1,200 of these are needed a year, six to a robot. Each joins the foot of a thin ABS tower cover to a steel shelf inside.

Measure from the cover's inner face, at the mid-height of your piece. The wall leans inwards by about 1.8 degrees as it rises. The shelf lies directly on top of your piece. Its screw hole is 30 mm from the wall, and an M4 screw comes down through it, with a heavy washer. Covers are taken off for repair, so the thread must last.

Each piece carries about 10 N of cover weight at the screw. It sits in dry air with traces of peroxide vapour.

The load is small, but it acts 30 mm from the wall, so the bonded face sees a moment of 300 N·mm. A face 25 mm wide and 15 high has a section modulus of about 940 mm³, which gives roughly 0.3 MPa in the bond.

A plain block does the job, so I saw it from ABS bar and drill it. ABS welds to the cover with solvent. The end that meets the wall is sawn at 1.8 degrees, so the glue line stays even and the top lies flat under the shelf.

The block is 40 mm long, which leaves 7.2 mm of plastic beyond the hole. The 5.6 mm hole runs right through the 15 mm height. A brass M4 insert is melted into its top 8 mm, so that the thread lasts, and a longer screw has somewhere to go. The usual M4 insert of this length needs 5.6 mm: in a 5 mm hole, 0.6 mm too small, it won't start square and pushes melted plastic up onto the top, which must lie flat.

The model, in build123d:

```python
"""Foot block."""

import math
from build123d import *

INSERT_D = 5.6  # hole for an M4 heat-set insert, 8 long
BLOCK_W = 25
BLOCK_H = 15
BLOCKS = {"Base block": (24, 13, 0), "Foot block": (40, 30, 1.8), "Waist block": (40, 30, 2.7), "Side block": (40, 30, 4), "Brow block": (40, 30, 8.5)}  # length, wall to hole, the wall's lean


def tan(angle):
    return math.tan(math.radians(angle))


kind = "Foot block"

long, reach, lean = BLOCKS[kind]
with BuildPart() as block:
    with BuildSketch(Plane.XZ):
        half = BLOCK_H / 2
        Polygon((-half * tan(lean), -half), (long, -half), (long, half), (half * tan(lean), half), align=None)
    extrude(amount=BLOCK_W / 2, both=True)
    with Locations((reach, 0)):
        Hole(INSERT_D / 2)

result = block.part
```
